The motor cable of a lift column enters through a groove in the steel foot plate. Something must hold it there, so that a tug from outside doesn't reach the plug at the motor.

- Datum: the plate's top face, on the groove's centre line.
- Groove: 11.1 mm wide and 11 mm deep, with a flat floor, running straight out to the plate's edge.
- Cable: round, 6.5 mm, lying on the groove's floor. Its jacket may be squeezed by up to 0.5 mm.
- The plate has two M4 threads, 9 mm deep, 14 mm to each side of the centre line.
- Between the column's skin and the plate's edge there is a strip 16.5 mm wide; the threads lie in its middle.
- Load: a pull by hand along the cable. Indoor floor, dust and cleaning.
- Needed: 300 a year.

The cable lies deep in its groove: its top is 4.5 mm below the plate. A flat bar across the groove would never touch it, so the clamp has a tongue that reaches 8.5 mm down. The tongue is 10.5 mm wide, which leaves 0.3 mm on each side.

A round saddle of 7 mm is cut into the tongue's end, which leaves 1.8 mm of tongue on each side. A thick cable would ride on the edges of a 6.5 mm saddle and not touch its crown. The crown lies 5.4 mm below the plate, 0.9 mm deeper than the cable's top, and shim washers under the bar bring the squeeze back to 0.4 mm.

A bar that sits straight on the steel can't set that squeeze safely. A powder print scatters by about 0.2 mm and the cable's diameter by as much again, so 0.4 mm would come out anywhere from 0 to 0.8 mm: a thin cable could slide, and a thick one would be squeezed 0.3 mm more than its jacket may be. Laid loosely on the cable, the bar stands 0.5 to 1.3 mm off the steel. That gap is measured, and shim washers 0.4 mm thinner go under the bar at both screws: 0.1 to 0.9 mm, rounded up to the next 0.1 mm, so that the squeeze is 0.3 to 0.4 mm. The shims are the stop, and with them in place nobody can overtighten the cable. They must not be left out: without them the jacket would be squeezed by 0.5 to 1.3 mm.

The bar is 40 x 12 mm with round ends and 5 mm thick, with two 4.5 mm holes at 28 mm. Its 12 mm width leaves about 2 mm to the column and to the plate's edge.

It is printed in PA12 powder. At 300 a year that saves a mould, and nylon doesn't cut the jacket.

The model, in FreeCAD:

```python
"""Cable clamp. On picked shim washers, it squeezes the lift's cable by 0.4 in its groove."""

import FreeCAD as App
import Part
from FreeCAD import Vector

CLEAR = {2: 2.4, 2.5: 2.9, 3: 3.4, 4: 4.5, 5: 5.5, 6: 6.6, 8: 9, 10: 11, 12: 13.5}
TOOL_CABLE = 6.5
SADDLE = 7  # wider than the thickest cable, so that the crown bears on it
SADDLE_DROP = 0.9  # crown under the cable's top: the squeeze of 0.4, and 0.5 for the shims
CABLE_GROOVE = (11.113, 11)  # width and depth

slot = Part.Wire([
    Part.LineSegment(Vector(-14, -6, 0), Vector(14, -6, 0)).toShape(),
    Part.Arc(Vector(14, -6, 0), Vector(20, 0, 0), Vector(14, 6, 0)).toShape(),
    Part.LineSegment(Vector(14, 6, 0), Vector(-14, 6, 0)).toShape(),
    Part.Arc(Vector(-14, 6, 0), Vector(-20, 0, 0), Vector(-14, -6, 0)).toShape(),
])
clamp = Part.Face(slot).extrude(Vector(0, 0, 5))

width = CABLE_GROOVE[0] - 0.6
height = CABLE_GROOVE[1] - 2.5
clamp = clamp.fuse(Part.makeBox(width, 12, height, Vector(-width / 2, -6, -height))).removeSplitter()

saddle_z = TOOL_CABLE - CABLE_GROOVE[1] - SADDLE_DROP - SADDLE / 2
clamp = clamp.cut(Part.makeCylinder(SADDLE / 2, 14, Vector(0, -7, saddle_z), Vector(0, 1, 0)))
for x in (-14, 14):
    clamp = clamp.cut(Part.makeCylinder(CLEAR[4] / 2, 7, Vector(x, 0, -1)))

result = clamp
Part.show(result)
```
